On top of a hot glue valve sits a cover that holds the closing spring and the screw that limits the needle's stroke.

- Valve body: top face 35 x 32, the datum. M3 threads at ±13 and ±11.5. Cylinder below it 22 across.
- Spring: 12 outside. It stands on the piston, 9 below the datum, and must be held to a length of 18.
- Stroke screw: M5, on the axis, adjustable from above and locked by a flange nut 12 across.
- Air under the piston pushes up with at most 224 N, through spring and screw together.
- The space above the piston must not trap air.
- Temperature: up to 195 °C.
- Quantity: 300 a year.

Spring length sets the pocket. The piston's top is 9 mm below the face, so an 18 mm spring needs a pocket 9 mm deep. It is 12.6 mm across for a 12 mm spring, and a 19 mm boss keeps 3.2 mm of wall round it.

Above the pocket 13 mm of M5 thread remain for the stroke screw, topped by an 11 mm face for its lock nut. A 16 mm hexagon lets a spanner hold the cover while the nut is tightened, which spares the four M3 screws. Those share 224 N, or 56 N each, so a 3 mm flange is enough.

A slot 4 mm wide and 1 mm deep in the underside leads from the pocket to the rear edge and lets the space breathe.

The cover is milled from 6061: outline and hexagon from above, the pocket from below. Then it is tumbled and anodised.

The part in FreeCAD (millimetres):

```python
"""Valve cover."""

import math

import FreeCAD as App
import Part
from FreeCAD import Vector


def grid(us, vs):
    return [(u, v) for u in us for v in vs]


def pair(half, middle=0):
    return (middle - half, middle + half)


CLEARANCE = {3: 3.4, 4: 4.5, 5: 5.5, 6: 6.6, 8: 9}  # ISO 273 medium
VALVE_W = 35
VALVE_D = 32
VALVE_H = 64
PISTON_Z = 48
PISTON_H = 7
SPRING_D = 12
SPRING_FITTED = 18
LID_T, LID_BOSS, LID_HEX, LID_HEX_TOP, LID_TOP, VALVE_LID_SCREWS = 3, 6, 16, 16, 22, grid(pair(13), pair(11.5))
BREATHER, SPRING_POCKET = (4, 24, 1), PISTON_Z + PISTON_H + SPRING_FITTED - VALVE_H


def slab(xs, ys, zs, radius):
    """A block between these limits, with its upright edges rounded."""
    block = Part.makeBox(xs[1] - xs[0], ys[1] - ys[0], zs[1] - zs[0], Vector(xs[0], ys[0], zs[0]))
    upright = [e for e in block.Edges if e.BoundBox.ZLength > (zs[1] - zs[0]) / 2]
    return block.makeFillet(radius, upright)


def hexagon(z, across_flats, height):
    r = across_flats / 2 / math.cos(math.radians(30))
    corners = [Vector(r * math.cos(math.radians(a)), r * math.sin(math.radians(a)), z) for a in range(0, 360, 60)]
    return Part.Face(Part.makePolygon(corners + corners[:1])).extrude(Vector(0, 0, height))


def slot(x, y, z, width, length, depth):
    """A slot along y, centred on x, y, cut upwards from z."""
    r = width / 2
    low, high = y - length / 2 + r, y + length / 2 - r
    a, b = Vector(x - r, low, z), Vector(x + r, low, z)
    c, d = Vector(x + r, high, z), Vector(x - r, high, z)
    outline = Part.Wire([
        Part.Arc(a, Vector(x, low - r, z), b).toShape(),
        Part.LineSegment(b, c).toShape(),
        Part.Arc(c, Vector(x, high + r, z), d).toShape(),
        Part.LineSegment(d, a).toShape(),
    ])
    return Part.Face(outline).extrude(Vector(0, 0, depth))


cover = slab(pair(VALVE_W / 2), pair(VALVE_D / 2), (0, LID_T), 4)
cover = cover.multiFuse([
    Part.makeCylinder((LID_HEX + 3) / 2, LID_BOSS, Vector(0, 0, LID_T)),
    hexagon(LID_T, LID_HEX, LID_HEX_TOP - LID_T),
    Part.makeCylinder(11 / 2, LID_TOP - LID_HEX_TOP, Vector(0, 0, LID_HEX_TOP)),
]).removeSplitter()

cover = cover.cut(Part.makeCylinder((SPRING_D + 0.6) / 2, SPRING_POCKET))
cover = cover.cut(Part.makeCylinder(5 / 2, LID_TOP))
for x, y in VALVE_LID_SCREWS:
    cover = cover.cut(Part.makeCylinder(CLEARANCE[3] / 2, LID_T, Vector(x, y, 0)))
cover = cover.cut(slot(0, VALVE_D / 2, 0, *BREATHER))  # lets the spring's room breathe

result = cover.removeSplitter()
Part.show(result)
```
